A prosthetic hand's wrist ring turns on a collar fixed in the socket, and this key keeps the two together while letting them turn; we need 500 a year. Measured from the wrist's axis, the ring has a 44 mm bore and a 55 mm outside, with a flat seat 6.1 mm wide cut across it at 26.8 mm and a reamed 3.00 mm radial hole through the middle of that seat; the collar's groove is 3.2 mm wide, with its mouth at 22.0 mm and its floor at 20.1 mm. The key may have to carry the full 294 N pull along the wrist alone, a small screw in the groove strikes it at one end of the turn, and it may stand no more than 3 mm out of the ring.

The pull acts across whatever reaches from the ring into the groove, so a round shank does the work: 294 N over 7.1 mm² is 41 MPa, low for 303 stainless.

The shank is 3.02 mm across, a press fit in the reamed hole. It ends 20.3 mm from the axis, 0.2 mm off the groove's floor, and so overlaps the groove's wall by about 1.7 mm.

A flat head, 12 × 6 mm and 2.2 mm thick, rests on the seat. It sets the depth, so that the shank can't be driven on to the floor and jam the wrist. Its length nearly fills the 12.3 mm flat that the seat leaves on the ring, and its corners are rounded to 1 mm.

Shank and head are milled from one piece, first from below and then on top, so there is no joint between them to work loose.

CAD program (OpenSCAD, mm):

```openscad
// Wrist key. Its shank runs in the collar's groove and is one of the wrist's stops.

$fn = 96;

PRESS = 0.02;  // a pressed bush or key is so much thicker than its reamed hole
RACE_D = 40.2;
KEY_SIZE = [12.0, 6.0];
KEY_SHANK = 3.0;
KEY_SEAT = 26.8;
KEY_TOP = 29.0;
KEY_CORNER = 1.0;

shank_end = RACE_D / 2 + 0.2;

module rounded_rectangle(size, r) {
    offset(r = r)
        square([size[0] - 2 * r, size[1] - 2 * r], center = true);
}

union() {
    translate([0, 0, KEY_SEAT])
        linear_extrude(height = KEY_TOP - KEY_SEAT)
            rounded_rectangle(KEY_SIZE, KEY_CORNER);
    translate([0, 0, shank_end])
        cylinder(d = KEY_SHANK + PRESS, h = KEY_SEAT + 1 - shank_end);
}
```
